This part is the swinging upper body of a tap-dancing robot. It carries a motor as its weight and swings ±30° sideways. All heights are from the swing axis.

- **Gear:** a 16.96 mm pilot on the axis and four M2.5 screws on a 35 mm circle hold the part.
- **In front:** a fixed upright, 40 mm wide and up to 22 mm above the axis, stands 4.5 mm from the gear's mounting face.
- **Motor:** 35 mm across, 0.37 kg with its fittings, 124 mm up. It has a 13 mm pilot and M2.5 screws on a 16 mm square, and needs 3 mm of travel for its belt.
- **Also attached:** a sensor arm by two M2 screws, 4 mm either side at 38 mm up, and an M3 cable clip 4.5 mm to one side at 80 mm.
- **Stops:** upright rubber sleeves, 20 mm across, 35.1 mm to each side. They reach from the deck, 37 mm below, to 13 mm below. Contact is due at 42°. The rubber gives 4 mm, so a post that runs in at full speed stops at 53°, with up to 7.6 N m on the sleeve: 5.9 from the motor's rotor through the gear, 1.3 from the swinging parts' own inertia and 0.4 from their weight.

Two a year, for indoor use.

A flat plate does everything here, and at two a year it is quickest to mill from 6061-T6. It is 40 mm wide, 4 mm thick and 180 mm long.

The thickness comes from the upright in front: 4 mm leaves 0.5 mm of air. The gear's screw heads would foul it, so they sit in 2.5 mm counterbores, with 1.5 mm of metal below them.

Below the axis the plate narrows to a tail 10 mm wide with a round end, centred 30 mm down. At 42° that end is 30 × sin 42° = 20.1 mm to the side. Adding its own 5 mm radius and the sleeve's 10 mm gives 35.1 mm, just at the sleeve. The tail clears the deck by 2 mm. It meets the upright rubber 30 × cos 42° = 22.3 mm below the axis. The force peaks at 53°, where the lever is down to 30 × cos 53° = 18.1 mm: 7.6 / 0.0181 = 420 N.

At the top, the motor's pilot and screws sit in slots with 3 mm of travel.

The part in build123d (millimetres):

```python
"""Post."""

import math
from build123d import *

TORSO_BELT_C = 124
CLEAR = {2: 2.2, 2.5: 2.9, 3: 3.4}
SINK_D = 5  # counterbore for M2.5
LEAD = 0.3  # lead-in of seats and shaft ends
GEAR_PCD = 35
CAP_PILOT_D = 17
PLATE_T = 4
GEAR_HOLES = [(GEAR_PCD / 2 * math.cos(math.radians(a)), GEAR_PCD / 2 * math.sin(math.radians(a))) for a in range(45, 360, 90)]
MOTOR_PILOT_D = 13
MOTOR_HOLES = [(x, y) for x in (-8, 8) for y in (-8, 8)]
TENSION = 3  # the motor slides this far in its slots
CORNER_R, ROOT_R = 1, 4.5  # inside corners keep the cutter's round
PLATE_W = 40
POST_OVER, WAIST = 21, -12  # above the motor; where post and upright begin to narrow
POST_TAIL_W, POST_TAIL_L = 10, 35  # its round end meets the bumpers
POST_CLIP, POST_SINK = (4.5, 80), 2.5
SLOT_PLAY = 0.1
ARM_HOLES = [(-4, 38), (4, 38)]
DOWN = (Align.CENTER, Align.CENTER, Align.MAX)
Z = Vector(0, 0, 1)


def at(point, z_dir=Z, x_dir=None):
    return Plane(origin=point, z_dir=z_dir, x_dir=x_dir).location


def holes(d, points, z=0):
    with Locations([(x, y, z) for x, y in points]):
        Hole(d / 2)


def seats(builder, d, points):
    """Reamed or bored through, with a lead-in at both mouths."""
    holes(d, points)
    rims = builder.edges(Select.LAST).filter_by(GeomType.CIRCLE)
    chamfer(rims, LEAD)


def blind(d, depth, way, points, lead=0):
    with Locations([at(point, way) for point in points]):
        Cylinder(d / 2, depth, align=DOWN, mode=Mode.SUBTRACT)
        if lead:
            Cone(d / 2, d / 2 + lead, lead, align=DOWN, mode=Mode.SUBTRACT)


def both_sides(half):
    return half + [(-x, y) for x, y in reversed(half)]


def corners(sketch, *points):
    return [v for v in sketch.vertices() if any(math.dist((abs(v.X), v.Y), p) < 1e-3 for p in points)]


def motor_slots(height):
    with BuildSketch() as slots:
        with Locations((0, height)):
            SlotCenterToCenter(TENSION, MOTOR_PILOT_D + SLOT_PLAY, rotation=90)
            with Locations(MOTOR_HOLES):
                SlotCenterToCenter(TENSION, CLEAR[2.5], rotation=90)
    return slots.sketch


root = (POST_TAIL_W / 2, WAIST - (PLATE_W - POST_TAIL_W) / 2)
nose = POST_TAIL_W / 2 - POST_TAIL_L
half = [(POST_TAIL_W / 2, nose), root, (PLATE_W / 2, WAIST), (PLATE_W / 2, TORSO_BELT_C + POST_OVER)]
with BuildPart() as post:
    with BuildSketch() as front:
        Polygon(*both_sides(half), align=None)
        fillet(corners(front, root), ROOT_R)
        fillet(corners(front, half[2], half[3]), CORNER_R)
        with Locations((0, nose)):
            Circle(POST_TAIL_W / 2)
    extrude(amount=PLATE_T)
    extrude(motor_slots(TORSO_BELT_C), PLATE_T, mode=Mode.SUBTRACT)
    seats(post, CAP_PILOT_D, [(0, 0)])
    holes(CLEAR[2.5], GEAR_HOLES)
    blind(SINK_D, POST_SINK, Z, [(x, y, PLATE_T) for x, y in GEAR_HOLES])
    holes(3, [POST_CLIP])
    holes(2, ARM_HOLES)

result = post.part
```
